Five leads of up to 4 mm, with plugs about 17 mm across their corners, cross an open slot between the base and the cabin of an indoor robot. This part hides and protects them there. It stands between two level plates, each 4 mm thick and 55 mm apart, which have holes of 32.6 mm in line. On the way it passes a moulded floor with a hole of 37.2 mm and a lining with one of 38 mm. A lidar looks through the slot, so the part should be slim. Nothing loads it but the leads and a cleaner's cloth. We build 2,000 robots a year.

No screws are needed if the plates trap the part. The body is 36 mm across and 54.7 mm long, which leaves 0.3 mm between the plates, so it never holds them apart. At each end a 32 mm neck drops into the plate's hole and reaches about 2 mm past it. The leads then touch plastic and not the cut edge of the metal.

The 28 mm bore lets a 17 mm plug pass beside leads that are already in. That leaves 2 mm of wall at the necks and 4 mm in the body. The body clears the tightest hole by 0.6 mm all round.

I turn it from black acetal tube. The shape is round throughout, the material cuts cleanly and slides easily on cable jackets, and 2,000 a year don't call for a mould. Small chamfers help the necks find their holes.

The bore's two ends are rounded to 1 mm, because the leads bend out just there and would chafe on sharp edges. Beside the 0.5 mm chamfer outside, that leaves 0.5 mm of the neck's 2 mm wall as a flat end face.

The model, in CadQuery:

```python
"""Harness duct."""

import cadquery as cq

PLATE = 4  # aluminium
DECK_Z, CABIN_FLOOR_Z = 246, 305  # undersides
DECK_TOP = DECK_Z + PLATE
DUCT_D = 36
DUCT_NECK = 32
DUCT_BORE = 28

bore, neck, r, length = DUCT_BORE / 2, DUCT_NECK / 2, DUCT_D / 2, CABIN_FLOOR_Z - DECK_TOP - 0.3
duct = (
    cq.Workplane("XZ")
    .polyline([
        (bore, -6), (neck - 0.5, -6), (neck, -5.5), (neck, 0), (r, 0),
        (r, length), (neck, length), (neck, length + 5.5), (neck - 0.5, length + 6), (bore, length + 6),
    ])
    .close()
    .revolve(360, (0, 0, 0), (0, 1, 0))
    # the bore's ends are rounded, for the leads bend out over them
    .edges("%CIRCLE")
    .edges(cq.selectors.RadiusNthSelector(0))
    .fillet(1)
)

result = duct
```
